Removable panel for the pump bay of a band saw. Each saw has two, one at the rear and one at the front of its base, and we build 400 saws a year: 800 panels.

The panel closes an opening 332 mm wide and 179 mm high in an upright 5 mm steel wall. Around the opening the wall has four M5 threads, at the corners of a rectangle 356 x 203 mm. Opening and threads share one centre, which is the datum. At the front a cabinet stands 197 mm to one side of it.

Behind the panel a 0.55 kW motor drives the oil pump and warms the bay, so air has to pass through. Coolant can drip down the wall from the deck above and must not run in. The panel comes off for service on pump, valves and strainer. It carries only its own weight.

The panel must let air through and keep dripping coolant out, and louvres do both. It is flat DC01 sheet, 376 x 223 x 1.5 mm. A soft drawing grade suits the louvres, which are pressed 9 mm out of the surface. Holes and louvres are made on the same turret punch, so 800 a year need no special die for the whole panel.

There are ten louvres, 102 mm long, in two columns of five. They open downwards, so drips run over their sloping backs and fall clear. Each has a gap 7.5 mm high and 84 to 99 mm wide, which makes about 10 x 690 = 6,900 mm² for air.

The sheet laps the wall by 22 mm all round. Its four 5.5 mm holes lie 10 mm from the edges and give the M5 screws some play. At the front 9 mm remain to the cabinet. The panel is painted after punching.

The part in CadQuery (millimetres):

```python
"""Pump panel, drawn lying flat: y points up the wall and z away from it. The origin is the opening's centre, on the wall's outer face."""

import cadquery as cq

PANEL_H = 223
PANEL_T = 1.5
PANEL_EDGE = 10
PANEL_HOLE = 5.5
PUMP_PANEL_W = 376
LOUVRE_L, LOUVRE_W, LOUVRE_H, LOUVRE_PITCH = 102, 17, 9, 26


def louvre_wedge():  # a punched hood has flat slopes
    slope = (
        cq.Workplane("YZ")
        .polyline([(-LOUVRE_W / 2, 0), (LOUVRE_W / 2, 0), (-LOUVRE_W / 2, LOUVRE_H)])
        .close()
        .extrude(LOUVRE_L / 2, both=True)
    )
    ends = (
        cq.Workplane("XZ")
        .polyline([
            (-LOUVRE_L / 2, 0),
            (LOUVRE_L / 2, 0),
            (LOUVRE_L / 2 - LOUVRE_H, LOUVRE_H),
            (LOUVRE_H - LOUVRE_L / 2, LOUVRE_H),
        ])
        .close()
        .extrude(LOUVRE_W, both=True)
    )
    return slope.intersect(ends)


def louvre_field(spacing, rise):
    return [(s * spacing / 2, rise + k * LOUVRE_PITCH) for s in (-1, 1) for k in range(-2, 3)]


PUMP_LOUVRES = louvre_field(146, 6)

wedge = louvre_wedge().val()
louvres = cq.Workplane("XY").pushPoints(PUMP_LOUVRES).eachpoint(lambda loc: wedge.moved(loc))

result = (
    cq.Workplane("XY")
    .box(PUMP_PANEL_W, PANEL_H, PANEL_T, centered=(True, True, False))
    .faces(">Z")
    .workplane()
    .rect(PUMP_PANEL_W - 2 * PANEL_EDGE, PANEL_H - 2 * PANEL_EDGE, forConstruction=True)
    .vertices()
    .hole(PANEL_HOLE)
    .union(louvres.translate((0, 0, PANEL_T)))
    .cut(louvres)
)
```
